A small air cylinder opens the jaws of a cassette gripper. I need its piston and rod.

- Datum: the cylinder's closed floor. The aluminium bore is 20 mm in diameter and 25 mm deep, with the last 1 mm flared. Air enters through a 2 mm hole in the wall, centred 2 mm from the floor.
- With the jaws shut, a spring presses the piston against the floor. Air at 0.5 MPa then drives it out by 12 mm.
- The rod pushes on a slide's lug, whose face is 64 mm from the floor with the jaws shut. An M4 × 16 countersunk screw comes through the 5 mm lug.
- The seal is a 16 × 2 mm O-ring.

No oil is allowed near the wafers. The gripper needs one, so 60 a year.

Running dry in a metal bore suggests acetal, turned in one piece from rod. Piston and rod then need no joint.

The force is 314 mm² × 0.5 MPa = 157 N. The weakest section is the 10 mm rod round its M4 thread, about 66 mm², so the stress is only 2.4 MPa. The thread is 13 mm deep for the 11 mm of screw that passes the lug.

The head is 19.9 mm in diameter, 0.05 mm clear all round. It ends 12 mm from the floor; after the 12 mm stroke it is at 24 mm, where the flare begins.

Its groove is 2.6 mm wide with a 16.6 mm bottom. That leaves 1.7 mm for the 2 mm ring, a squeeze of 15%.

An 8 mm nose, 3 mm long, keeps the head off the floor, so air from the side hole can reach most of the face at the start.

The model, in CadQuery:

```python
"""Piston."""

import cadquery as cq

PITCH = {4: 0.7}
SLIDE_IN = 19
RAM_BORE = 20
RAM_FLOOR = 45
PISTON_L, PISTON_ROD, PISTON_NOSE = 10, 10, 3


def tap(body, d, depth):
    """A blind thread, with three pitches of tapping drill under it."""
    return body.faces(">Z").workplane().cboreHole(d - PITCH[d], d, depth, depth + 3 * PITCH[d])


def turned(outside, edge):
    """A turned piece that stands on z = 0, from rows (diameter, up to z)."""
    body = cq.Workplane("XY")
    below = 0
    for d, z in outside:
        body = body.union(cq.Workplane("XY", origin=(0, 0, below)).circle(d / 2).extrude(z - below))
        below = z
    # Both ends and the rims of the widest lands are chamfered.
    body = body.edges("<Z or >Z").chamfer(edge)
    return body.edges(cq.selectors.RadiusNthSelector(-1)).chamfer(edge)


def make_piston():
    """Stands on its nose, which leaves room for the air."""
    length, middle = RAM_FLOOR + SLIDE_IN, PISTON_NOSE + PISTON_L / 2
    piston = turned(
        [
            (8, PISTON_NOSE),
            (RAM_BORE - 0.1, middle - 1.3),
            (16.6, middle + 1.3),
            (RAM_BORE - 0.1, PISTON_NOSE + PISTON_L - 1),
            (PISTON_ROD, length),
        ],
        edge=0.3,
    )
    return tap(piston, 4, 13)


result = make_piston()
```
